Three planets turn on pins that overhang from an aluminium carrier, in the drive that swings a robot's racket arm. Design the pin. Heights in mm along its axis.

- Carrier: face at 26, hole reamed 7 H7 and 9 deep, on a 40.5 orbit radius. The pin must not work loose as the load reverses.
- A 0.2 shim, 8.1 bore and 14 outside, lies on that face.
- Planet: 10 wide, from 26.3 to 36.3, on an 8 x 12 x 10 needle bearing without an inner ring, which lies flush with both faces and has lips of 8.6 bore. The pin must keep it from sliding off.
- The motor housing's wall is at 39.5.
- Peak torque at the carrier 103 N m, both ways, shared by three pins. Greased.
- 120 a year.

The needles roll directly on the pin, so its surface is a bearing race. That calls for 100Cr6, turned, hardened to 60 HRC and ground to 8 mm.

Each pin takes 103/(0.0405 x 3) = 850 N. The planet's middle stands 5.3 mm out from the carrier, which makes 4,500 N mm at the root. There the pin is 7.04 mm thick, with a section modulus of 34 mm³, so the stress is about 131 MPa, easy for this steel.

The harder question is the seat in aluminium. I make it 0.04 mm larger than the hole and press it in over 8.8 mm, with a small chamfer to start it. The end stops 0.2 mm short of the reamed depth, so the shoulder meets the face.

A 14 mm head, 1.5 mm thick, keeps the planet on, and leaves it 0.3 mm of end play. It ends at 38, which leaves 1.5 mm to the housing.

At the head's root the pin has a relief groove 0.5 mm wide and 0.2 mm deep, from 36 to 36.5. With a 0.5 mm cone there instead, the end play would be only 0.1 mm: the cone would be 8.6 mm thick at 36.3, so the bearing's lip would run against it before the planet reached the head. The groove also lets the grinding wheel finish the race without touching the head.

CAD program (CadQuery, mm):

```python
"""Waist planet pin."""

import cadquery as cq

BIG_PIN_TIGHT = 0.04
LEAD = 0.4  # lead-in chamfer
BIG_PLANET_W = 10
BIG_PIN_HOLE = 7
BIG_NEEDLES = (8, 12, BIG_PLANET_W, 15)
BIG_PIN = [
    (0, 17.2),
    (BIG_PIN_HOLE + BIG_PIN_TIGHT - 2 * LEAD, 17.2),
    (BIG_PIN_HOLE + BIG_PIN_TIGHT, 17.2 + LEAD),
    (BIG_PIN_HOLE + BIG_PIN_TIGHT, 26),
    (BIG_NEEDLES[0], 26),
    (BIG_NEEDLES[0], 36),
    (BIG_NEEDLES[0] - 0.4, 36),
    (BIG_NEEDLES[0] - 0.4, 36.5),
    (14, 36.5),
    (14, 38),
    (0, 38),
]  # (diameter, z); race h6; a relief groove under the head clears the bearing's lip

result = (
    cq.Workplane("XZ")
    .polyline([(d / 2, z) for d, z in BIG_PIN])
    .close()
    .revolve(360, (0, 0, 0), (0, 1, 0))
)
```
